A gas spring, 19 mm in diameter with a 91 mm body, drives the arm lift of a wearable support, and this piece holds it in line with the actuator housing. Measured from the housing's end face, the socket is threaded M24 x 1 and 18 mm deep, and the spring's closed end sits 82.5 mm out, on the floor of a removable cap. The cap's M24 x 1 thread runs from 2 to 33 mm above that floor. The spring pushes with up to 1,470 N and needs 24.5 mm of travel before it is slack; the cap must still hold then, and is turned under load. A sliding cuff passes 14.5 mm from the axis. Needed: 300 a year, for use among sweat and dust.

Two threaded ends and a long bore make this a turned piece. 7075 keeps it light on the arm, and hard anodising with grease protects the threads that turn under load. A coat of 25 µm grows by half its thickness, which takes 4 x 0.0125 = 0.05 mm of play at the pitch diameter, and the cap is coated too. At the nominal 24 mm the threads would jam, so both of the tube's are cut 0.1 mm under size, to 23.9 mm, pitch diameter included, before coating.

The bore is 19.3 mm, so the spring slides in with 0.3 mm of play. The outside is 26 mm, which leaves 1.5 mm to the passing cuff. At 98.5 mm long, the tube reaches from the cap's floor to 16 mm inside the housing, and its shoulder butts on the end face.

The cap's end is threaded for 33.5 mm. After 24.5 turns the spring is slack and about 7 turns still hold, so the cap cannot fly off as long as the tube itself stays put. If it turned along with the cap, it would leave the housing after some 15 turns, with the spring still squeezed by 9 mm. Its thread in the housing must therefore be bonded, free of grease, and cured before the spring goes in. Both threads end in a 2 mm relief of 22.6 mm diameter. That is the thinnest section, with 1.65 mm of wall, and 1,470 N pulls it with only 1,470 / 109 = 13.5 MPa.

The model, in FreeCAD:

```python
"""Spring tube. z runs from the cap's floor toward the housing, whose end face lies at z = 82.5. SOCKET_END and GAS_SEAT count from the arm's lift axis."""

import FreeCAD as App
import Part
from FreeCAD import Vector

SOCKET_END = -102
GAS_SEAT = -184.5
TUBE_D = 26
TUBE_BORE = 19.3
TUBE_THREAD = 24
TUBE_ALLOWANCE = 0.1  # both threads, pitch diameter included, are cut so much under size, for the hard-anodised coats of tube and cap
TUBE_SPIGOT = 16
TUBE_NECK = 2
TUBE_RELIEF = 22.6
CAP_DEEP = 33


def half_section(corners):
    """A turned piece's section, from corners (radius, z)."""
    points = [Vector(r, 0, z) for r, z in corners]
    return Part.Face(Part.makePolygon(points + points[:1]))


TUBE_L = SOCKET_END - GAS_SEAT + TUBE_SPIGOT
TUBE_ENDS = (CAP_DEEP + TUBE_NECK + 0.5, TUBE_SPIGOT)  # threaded for the cap and for the housing
THREAD_R = (TUBE_THREAD - TUBE_ALLOWANCE) / 2  # before coating
SPIGOTS = [[(TUBE_BORE / 2, 0.4), (TUBE_BORE / 2 + 0.4, 0), (11.3, 0), (THREAD_R, 0.7), (THREAD_R, length - TUBE_NECK), (TUBE_RELIEF / 2, length - TUBE_NECK),
            (TUBE_RELIEF / 2, length), (TUBE_D / 2, length)] for length in TUBE_ENDS]
SPRING_TUBE = SPIGOTS[0] + [(r, TUBE_L - z) for r, z in reversed(SPIGOTS[1])]
corners = SPRING_TUBE

piece = half_section(corners).revolve(Vector(0, 0, 0), Vector(0, 0, 1), 360)

result = piece
Part.show(result)
```
